This panel closes the right side of a vending kiosk in a public hall. Sizes run back from the cabinet's front face and up from the floor, in mm.

- It fills the side from 110 to 1,220 back and 70 to 1,900 up, flush with the rounded front and rear skins.
- Frame posts 40 wide stand behind it, centred at 120, 712 and 1,210.
- A door 3 thick, its face 1.5 proud of this side, covers 142 to 687 back and 892 to 1,780 up. It needs a gap of 2, and 3 at its rear, hinged edge.
- A mechanic reaches a drive through 170 to 660 back and 300 to 750 up. The cover laps that by 20 and has M4 screws at 160, 415 and 670 back, 290 and 760 up.
- At 820 up: a stop button at 200 and a main switch at 1,100, both with 22 barrels, and a 16 key cylinder at 1,020.
- Rearward of the door, food is stored above 920: no openings there.
- Indoors, wiped daily; 120 a year.

The side is flat between the two rounded skins, so one laser-cut blank of 1.5 mm DC01 does it, with no bends. It butts against both skins and is welded and ground flush, then powder coated with the cabinet.

The door opening is 550 × 892, which leaves the gaps asked for. In front of it only a 30 mm strip remains, from 110 to 140. That strip lies wholly on the front post, so it can't flap. Between the door and the service opening a band of 140 mm is left, and the stop button sits in it.

The service opening has 15 mm corners. An M4 thread in 1.5 mm sheet would have two turns, so the six cover holes are 5.4 mm, for clinch nuts. The three controls get plain holes of 22.5 and 16.4 mm. Holes of 22 and 16 mm would be too tight: they are no wider than the barrels, and a coat of up to 0.1 mm narrows them by up to 0.2 mm more, so the controls wouldn't go in. The wider holes leave at least 22.3 and 16.2 mm after coating. Behind the door the sheet stays closed but for the switch and the key, well below the food. The cut edges are brushed to about 0.3 mm before coating, because hands meet them.

CAD program (OpenSCAD, mm):

```openscad
// Right skin. Closed beside the food.

$fn = 96;

DEPTH = 1330;
HEIGHT = 1900;
SKIRT = 70;
SHEET = 1.5;
SEAM = 110;  // the skins are butt welded and ground flush this far from front and back
DOOR_Y = [140, 690];
DOOR_Z = [890, 1782];
// the right side opens to the drive
SERVICE_Y = [170, 660];
SERVICE_Z = [300, 750];
SERVICE_R = 15;
COVER_LAP = 20;
// in the right side; the key's barrel is 16
SWITCH_Z = 820;
STOP_Y = 200;
KEY_Y = 1020;
SWITCH_Y = 1100;
KEY_HOLE = 16.4;
PANEL_HOLE = 22.5;  // for barrels of 22, with room for the coat
CLINCH_HOLE = 5.4;  // M4

function mid(span) = (span[0] + span[1]) / 2;
function grown(span, by) = [span[0] - by, span[1] + by];

COVER_SCREWS = [
    for (y = concat(grown(SERVICE_Y, COVER_LAP / 2), [mid(SERVICE_Y)]))
        for (z = grown(SERVICE_Z, COVER_LAP / 2)) [y, z]
];

// A rectangle over the spans u and v.
module panel(u, v) {
    translate([u[0], v[0]])
        square([u[1] - u[0], v[1] - v[0]]);
}

module holes(points, d) {
    for (p = points)
        translate(p) circle(d = d);
}

rotate([90, 0, 90])
    linear_extrude(height = SHEET)
        difference() {
            panel([SEAM, DEPTH - SEAM], [SKIRT, HEIGHT]);
            panel(DOOR_Y, DOOR_Z);
            offset(r = SERVICE_R)
                panel(grown(SERVICE_Y, -SERVICE_R), grown(SERVICE_Z, -SERVICE_R));
            holes(COVER_SCREWS, CLINCH_HOLE);
            holes([[STOP_Y, SWITCH_Z], [SWITCH_Y, SWITCH_Z]], PANEL_HOLE);
            holes([[KEY_Y, SWITCH_Z]], KEY_HOLE);
        }
```
